A mower's cutting deck hangs on swinging arms. This crank carries one rear corner and is turned by a tie rod. All positions are in its middle pose, in mm from its pivot.

- Pivot: an M12 bolt clamps the crank against a 16 mm sleeve.
- Tie rod: 8 mm pin, 68 above; the clevis has an 8 mm slot.
- Deck: pin 185.7 behind and 29.4 above, in a flanged plain bush of 16 outside, with 5 of its length in the crank.
- Swing: the deck end goes 5.6 degrees up and 35 down.
- Obstacle: a fixed sheet edge, 92 to 94 behind the pivot; its underside is 29.5 above the pivot's level, and the crank must pass below it.
- Load at the deck pin: 350 N when the machine jolts.

Outdoor use; 800 pieces a year.

All three pins are parallel and the loads lie in one plane, so a flat plate serves: S235, laser cut. At 6 mm it enters the clevis's 8 mm slot with 1 mm a side and holds the bush's 5 mm.

A straight arm would strike the sheet edge: at the top of the swing its upper side would be about 40 mm above the pivot's level there. So the arm first runs back almost level to a knee, 104 mm behind and 4 mm below the pivot, and only then rises to the deck pin. It passes about 7 mm under the edge.

The jolt makes 350 × 0.186 = 65 N m at the pivot. There the plate is 38 mm deep with a 12.3 mm hole, and sees 47 MPa. It is 32 mm deep at the knee and 26 at the deck's eye, as the moment falls. The hole for the tie rod's pin is 8.3 mm.

The deck's bush is pressed into a hole drawn at 16 mm. A laser can miss that by 0.1 mm, which would leave the bush loose, so the hole is cut at 15.7 mm and reamed to 16 H7. Bare S235 rusts outdoors, so the plate is painted, with this hole masked. Both faces are masked round the pivot hole too, where the M12 bolt clamps them: paint there would creep and let the bolt go slack.

The model, in CadQuery:

```python
"""Rear crank, drawn flat: the pivot is the origin, x points forward and y up."""

import math
import cadquery as cq

FLAT = 6
PIN_R = 68
ARM_L, ARM_RISE, ARM_KNEE, ARM_EYE = 188, 9, (-104, -4), 13  # the arm swings to both sides of level; its knee passes under the sheet edge
HANGER_BUSH = (14, 16, 6, 22)
PIN_HOLE = 8.3
ARM_REACH, ARM_UP = ARM_L * math.cos(math.radians(ARM_RISE)), ARM_L * math.sin(math.radians(ARM_RISE))


def polar(r, degrees):
    return r * math.cos(math.radians(degrees)), r * math.sin(math.radians(degrees))


def tangents(circles):
    """The straight runs of a band that goes anticlockwise round circles (x, y, radius): start and end of each."""
    runs = []
    for (x0, y0, r0), (x1, y1, r1) in zip(circles, circles[1:] + circles[:1]):
        angle = math.degrees(math.atan2(y1 - y0, x1 - x0) - math.acos((r0 - r1) / math.hypot(x1 - x0, y1 - y0)))
        dx0, dy0 = polar(r0, angle)
        dx1, dy1 = polar(r1, angle)
        runs.append(((x0 + dx0, y0 + dy0), (x1 + dx1, y1 + dy1)))
    return runs


def band(*circles):
    """The plate inside a band round circles (x, y, radius), given anticlockwise."""
    runs = tangents(circles)
    outline = cq.Workplane("XY").moveTo(*runs[0][0])
    for (_, end), (following, _) in zip(runs, runs[1:] + runs[:1]):
        outline = outline.lineTo(*end).tangentArcPoint(following, relative=False)
    return outline.close().extrude(FLAT)  # painted, but not in the bush's hole or where the pivot bolt clamps


def holes(plate, d, *centres):
    return plate.faces(">Z").workplane(origin=(0, 0, FLAT)).pushPoints(centres).hole(d)


lever = (
    band((0, 0, 19), (0, PIN_R, 11))
    .union(band((0, 0, 19), (*ARM_KNEE, 16)))
    .union(band((*ARM_KNEE, 16), (-ARM_REACH, ARM_UP, ARM_EYE)))
)
lever = lever.edges("|Z").edges(cq.selectors.NearestToPointSelector((-18, 18, FLAT / 2))).fillet(12)
lever = (
    lever.edges("|Z")
    .edges(cq.selectors.NearestToPointSelector((ARM_KNEE[0] + 3, ARM_KNEE[1] + 16, FLAT / 2)))
    .fillet(40)
)
lever = holes(lever, HANGER_BUSH[1], (-ARM_REACH, ARM_UP))  # laser cut at 15.7, then reamed to 16 H7
lever = holes(lever, 12.3, (0, 0))
lever = holes(lever, PIN_HOLE, (0, PIN_R))

result = lever
```
